Two equal cranks and a long bar carry the attitude of the pelvis from hip to knee in a leg support. Please design the crank; ten a year.

The bar's pivot is 100 mm from the shaft axis. At the shaft there is an aluminium hub with round ends, 40 × 18 mm (made 0.05 mm smaller each way, to slip in) and 5 mm thick, which reaches from 9 mm behind the axis to 31 mm towards the pivot. Its back must lie flush with the crank's. The hub takes the shaft's torque; an M5 screw from outside clamps crank and hub to the shaft. The bar turns on a 6 mm steel pin, held tight in the crank: it is pressed in from outside, and measures 6.06 mm for 6.5 mm under its head. The bar's middle plane lies 3.25 mm behind the crank's back, and its bearing passes 0.25 mm from it, so nothing may protrude there.

The bar pulls with up to 232 N, mostly along the crank; the part across it is 60 N. It hangs on a weak leg, in damp air.

At 100 mm long and under a few hundred newtons, acetal will do, and it weighs half as much as aluminium. A square hole in acetal would wear loose, which is why the 40 mm hub matters: its long sides spread the torque. The crank is milled from 8 mm sheet with its back up, so pockets and holes come from one set-up.

It is 26 mm wide with round ends. The hub's pocket is 5 mm deep, which leaves 4 mm beside it and 3 mm under the screw head. A second pocket as deep, 52 × 16 mm, saves weight between hub and pivot; 6 mm of solid stands between the two. The pivot's 6 mm hole keeps the full 8 mm of thickness, and grips the pin over 6.5 mm of it.

The section is weakest at the hub's pocket, and the pull passes about 8.4 mm behind its centre. That bends it with 1.95 N m over about 110 mm³, or 18 MPa. With the in-plane load the total is about 26 MPa, less than half of what acetal yields at.

The model, in FreeCAD:

```python
"""Crank."""

import FreeCAD as App
import Part
from FreeCAD import Vector

CRANK_L, CRANK_W, CRANK_T = 100, 26, 8
CRANK_HUB_L, CRANK_HUB_W, CRANK_HUB_T = 22, 18, 5  # sunk in the crank's back
CRANK_POCKET_AT, CRANK_POCKET_L, CRANK_POCKET_W = 63, 52, 16  # as deep, for lightness
BAR_PIN_D = 6
CLEAR = {3: 3.4, 4: 4.5, 5: 5.5, 6: 6.6}


def slot(x1, x2, width, height):
    """A slot along x, its end arcs centred at x1 and x2, standing on z = 0."""
    r = width / 2
    wire = Part.Wire([
        Part.LineSegment(Vector(x1, -r, 0), Vector(x2, -r, 0)).toShape(),
        Part.Arc(Vector(x2, -r, 0), Vector(x2 + r, 0, 0), Vector(x2, r, 0)).toShape(),
        Part.LineSegment(Vector(x2, r, 0), Vector(x1, r, 0)).toShape(),
        Part.Arc(Vector(x1, r, 0), Vector(x1 - r, 0, 0), Vector(x1, -r, 0)).toShape(),
    ])
    return Part.Face(wire).extrude(Vector(0, 0, height))


crank = slot(0, CRANK_L, CRANK_W, CRANK_T)
crank = crank.cut(Part.makeCylinder(CLEAR[5] / 2, CRANK_T))
crank = crank.cut(Part.makeCylinder(BAR_PIN_D / 2, CRANK_T, Vector(CRANK_L, 0, 0)))

crank = crank.cut(slot(0, CRANK_HUB_L, CRANK_HUB_W, CRANK_HUB_T))
pocket_half = (CRANK_POCKET_L - CRANK_POCKET_W) / 2
crank = crank.cut(slot(CRANK_POCKET_AT - pocket_half, CRANK_POCKET_AT + pocket_half,
                       CRANK_POCKET_W, CRANK_HUB_T))

result = crank
Part.show(result)
```
